Close off the lower part of a gantry's left foot against sparks, and give the way bellows something to pull on.

Measure sideways from the rail's centreline, lengthwise from the beam's back, and up from the top of the guide blocks.
- Foot plate: from 171 inboard to 45 outboard, from 205 ahead to 195 behind, 27 high. Its edges can be tapped.
- Bellows, ahead and behind: outer edge 117 outboard; M5 screws 115 inboard and 59 outboard, at height 81.
- Fixed cladding: begins 120 outboard, top at 85.
- Upper cover: begins at height 230; its outer panel's inner face is 153 outboard, from height 95 up.
- A cable-chain arm leaves on the outboard side.
- End buffers, 40 in diameter, meet the foot 80 inboard at height 10, with up to 3.2 kN.

150 a year.

Three sides need closing and the outboard one must stay open for the chain arm, so the cover is a U: an inner wall with a wall folded from each end. It is 2 mm DC01, laser-cut and bent twice.

The end walls lie flat on the foot plate's front and rear edges, held by two M5 screws each. A buffer therefore presses the sheet against solid plate. About 970 mm² of the buffer's face has plate behind it, so 3.2 kN makes 3.3 MPa, and the screws sit outside that circle.

Up to height 95 the end walls stop 117 outboard, 3 mm short of the cladding. Above it they step out to 152 and meet the upper cover's panel with 1 mm to spare. The top edge at 229 leaves the same gap under that cover.

Thin sheet can't hold a thread, so four 6.4 mm holes take clinch nuts for the bellows. The inner wall also has an opening of 180 x 135. It lets a key reach the front screws of the drive's plate, so it stays. But it faces the cutting table, and uncovered it would let sparks in on that side. Four more 6.4 mm holes with clinch nuts, 200 apart lengthwise and 100 apart in height, about the opening's middle, therefore take a lid.

The lid is a separate piece, asked of the designer of the gantry's other covers: 2 mm sheet, 220 long and 155 high, with four 5.5 mm holes to match and M5 x 10 screws. It laps the wall by 20 at each end and by 10 above and below. Without it this side stays open to sparks, so the cover mustn't go into service before the lid is on.

CAD program (OpenSCAD, mm):

```openscad
// Foot cover left.

$fn = 96;
eps = 0.01;

CLEARANCE_5 = 5.5;
CLINCH_HOLE = 6.4; // for the M5 nuts that give thin sheet its threads

SHEET = 2;
BEND = SHEET; // inside radius
GIRDER_TOP = 1000;
Y_GUIDE_H = 45; // HG30
Y_RAIL_X = 985;
RAIL_SEAT = [40, 25];
FOOT_Z = GIRDER_TOP + RAIL_SEAT[1] + Y_GUIDE_H;
FOOT_INNER = -171;
FOOT_FRONT = -205;
FOOT_REAR = 195;
FOOT_UNDER = -3;
FOOT_TOP = 27;
FOOT_MIDDLE = (FOOT_UNDER + FOOT_TOP) / 2;
COVER_X = 155;
COVER_UNDER = 230;
COVER_HEEL_Z = 95;
FOOT_COVER_SCREWS_X = [-112, 10];
Y_BELLOWS_X = 957;
Y_BELLOWS_WIDTH = 290;
Y_BELLOWS_HOLES = [Y_BELLOWS_X - 174 / 2, Y_BELLOWS_X + 174 / 2];
Y_BELLOWS_HOLES_Z = 1151; // at the gantry

inner = FOOT_INNER - SHEET;
front = FOOT_FRONT - SHEET;
rear = FOOT_REAR + SHEET;
low = Y_BELLOWS_X + Y_BELLOWS_WIDTH / 2 - Y_RAIL_X;
wide = COVER_X - SHEET - 1;
height = COVER_UNDER - 1;

// Plan of one side of the sheet, with radius r at the two bends and a square end.
module bent(r, end) {
    setback = BEND + SHEET;
    hull()
        for (y = [front + setback, rear - setback])
            translate([inner + setback, y]) {
                circle(r);
                translate([0, -r]) square([end - inner - setback, 2 * r]);
            }
}

module folded_sheet() {
    difference() {
        linear_extrude(height)
            difference() {
                bent(BEND + SHEET, wide);
                bent(BEND, wide + 1);
            }
        // the walls are shorter below the heel
        translate([low, front - 1, -1])
            cube([wide - low + 1, rear - front + 2, COVER_HEEL_Z + 1]);
    }
}

// An opening in the inner face, with rounded corners.
module window(w, h, u, v, radius = 4) {
    translate([inner - 1, u, v])
        rotate([90, 0, 90])
            linear_extrude(SHEET + 2)
                offset(r = radius)
                    square([w - 2 * radius, h - 2 * radius], center = true);
}

// Holes through the front and rear walls.
module wall_bores(xs, z, d) {
    for (x = xs)
        translate([x, front - eps, z])
            rotate([-90, 0, 0])
                cylinder(d = d, h = rear - front + 2 * eps);
}

module foot_cover_right() {
    difference() {
        folded_sheet();
        window(180, 135, -40, 145);
        // for the lid that keeps sparks out of the opening
        for (y = [-140, 60], z = [95, 195])
            translate([inner - eps, y, z])
                rotate([0, 90, 0])
                    cylinder(d = CLINCH_HOLE, h = SHEET + 2 * eps);
        wall_bores(FOOT_COVER_SCREWS_X, FOOT_MIDDLE, CLEARANCE_5);
        wall_bores([for (x = Y_BELLOWS_HOLES) x - Y_RAIL_X], Y_BELLOWS_HOLES_Z - FOOT_Z, CLINCH_HOLE);
    }
}

mirror([1, 0, 0]) foot_cover_right();
```
